At each end of a rover a lidar and a depth camera look out through a window under the cargo box, and one bracket holds both. Heights are from the floor, lengths outward from 347 mm inside the body's end. The deck is at 319 mm, with M4 threads at length 328 mm, 38 mm either side of the centreline. The camera, 90 × 25 × 25 mm and 75 g, needs its back at 312 mm and its middle at height 348 mm, on two M3 screws 45 mm apart. The lidar, 40 × 68 mm at its base, 38 mm high and 110 g, stands at height 368 mm, centred at 288 mm, on two M3 screws 60 mm apart across the rover. The window's inside is at 346 mm, and at the rear a rain cover under the box comes down to 409 mm. The place is sheltered but shakes with the road. A year's output takes 100.

Foot, camera face and lidar shelf are three flat planes at right angles, so one strip with two bends does it. I use 2 mm 5052, which bends well, laser-cut and powder-coated. The two sensors weigh only 185 g together.

The strip is 92 mm wide, just over the camera's 90. Its foot runs 24 mm forward on the deck, the web rises 47 mm, and the shelf runs 50 mm back, which holds the lidar's 40 mm base. With the foot forward and the shelf backward, each sensor sits on an outside face with nothing in front of it. The lidar ends at 406 mm, 3 mm under the rain cover.

The foot screws lie below the camera, so the bracket is screwed down first. The camera's screws pass through from behind. The shelf has 4.2 mm holes for pressed-in M3 nuts, since 2 mm sheet is too thin for a good thread.

CAD program (build123d, mm):

```python
"""Sensor bracket."""

import math
from build123d import *

CLEAR = {3: 3.4, 4: 4.5, 5: 5.5, 6: 6.6, 8: 9}
CLINCH = {3: (4.2, 6.3, 1.5), 4: (5.4, 7.9, 2), 5: (6.4, 8.7, 2), 6: (8.7, 11, 4)}  # hole, body, height
FOAM_ROOM = 4
WALL, SKIN = 3, 2
TUB_TOP = 312
LID_TOP = TUB_TOP + FOAM_ROOM + WALL
SENSOR_X, CAMERA_Z, LIDAR_Z, LIDAR_X = 312, 348, 368, 288
SENSOR_FEET, CAMERA_SCREWS, LIDAR_SCREWS = [(328, -38), (328, 38)], [(-22.5, 0), (22.5, 0)], [(0, -30), (0, 30)]
UNDER = (Align.CENTER, Align.CENTER, Align.MAX)
CUT = Mode.SUBTRACT


def outline(points):
    """A face through corners (x, y), or (x, y, radius) where they are rounded."""
    ends = []
    for k, point in enumerate(points):
        here = Vector(point[:2])
        if len(point) == 2:
            ends.append((here, None, here))
            continue
        back, on = ((Vector(points[(k + i) % len(points)][:2]) - here).normalized() for i in (-1, 1))
        half, r = math.radians(back.get_angle(on)) / 2, point[2]
        ends.append((here + back * (r / math.tan(half)), here + (back + on).normalized() * (r / math.sin(half) - r), here + on * (r / math.tan(half))))
    edges = []
    for (start, middle, end), (following, _, _) in zip(ends, ends[1:] + ends[:1]):
        if middle is not None:
            edges.append(Edge.make_three_point_arc(start, middle, end))
        if (following - end).length > 1e-6:
            edges.append(Edge.make_line(end, following))
    face = Face(Wire(edges))
    return face if face.normal_at().Z > 0 else outline(points[::-1])


def bent(points, t, radius):
    """The section of a sheet with square bends: one face runs through the points, the metal lies to their left."""
    ways = [(Vector(b) - Vector(a)).normalized() for a, b in zip(points, points[1:])]
    lefts = [Vector(-w.Y, w.X) * t for w in ways]
    near, far = [points[0]], [tuple(Vector(points[0]) + lefts[0])[:2]]
    for k, point in enumerate(points[1:-1]):
        outside = ways[k].cross(ways[k + 1]).Z > 0
        near.append((*point, radius + t * outside))
        far.append((*tuple(Vector(point) + lefts[k] + lefts[k + 1])[:2], radius + t * (not outside)))
    return outline(near + [points[-1], tuple(Vector(points[-1]) + lefts[-1])[:2]] + far[::-1])


def level(z, down=False):
    """A level plane, seen from above or (with the same Y) from below."""
    return Plane((0, 0, z), (-1, 0, 0), (0, 0, -1)) if down else Plane.XY.offset(z)


def holes(plane, spots, d, depth):
    with Locations(*[plane.location * Pos(*spot) for spot in spots]):
        Cylinder(d / 2, depth, align=UNDER, mode=CUT)


def shifted(spots, by):
    return [(x + by[0], y + by[1]) for x, y in spots]


with BuildPart() as bracket:
    with BuildSketch(Plane.XZ):
        add(bent([(SENSOR_X + 24, LID_TOP + SKIN), (SENSOR_X, LID_TOP + SKIN), (SENSOR_X, LIDAR_Z), (LIDAR_X - 26, LIDAR_Z)], SKIN, SKIN))
    extrude(amount=46, both=True)
    holes(level(LID_TOP + SKIN), SENSOR_FEET, CLEAR[4], SKIN)
    holes(Plane.YZ.offset(SENSOR_X), shifted(CAMERA_SCREWS, (0, CAMERA_Z)), CLEAR[3], SKIN)
    holes(level(LIDAR_Z), shifted(LIDAR_SCREWS, (LIDAR_X, 0)), CLINCH[3][0], SKIN)

result = bracket.part
```
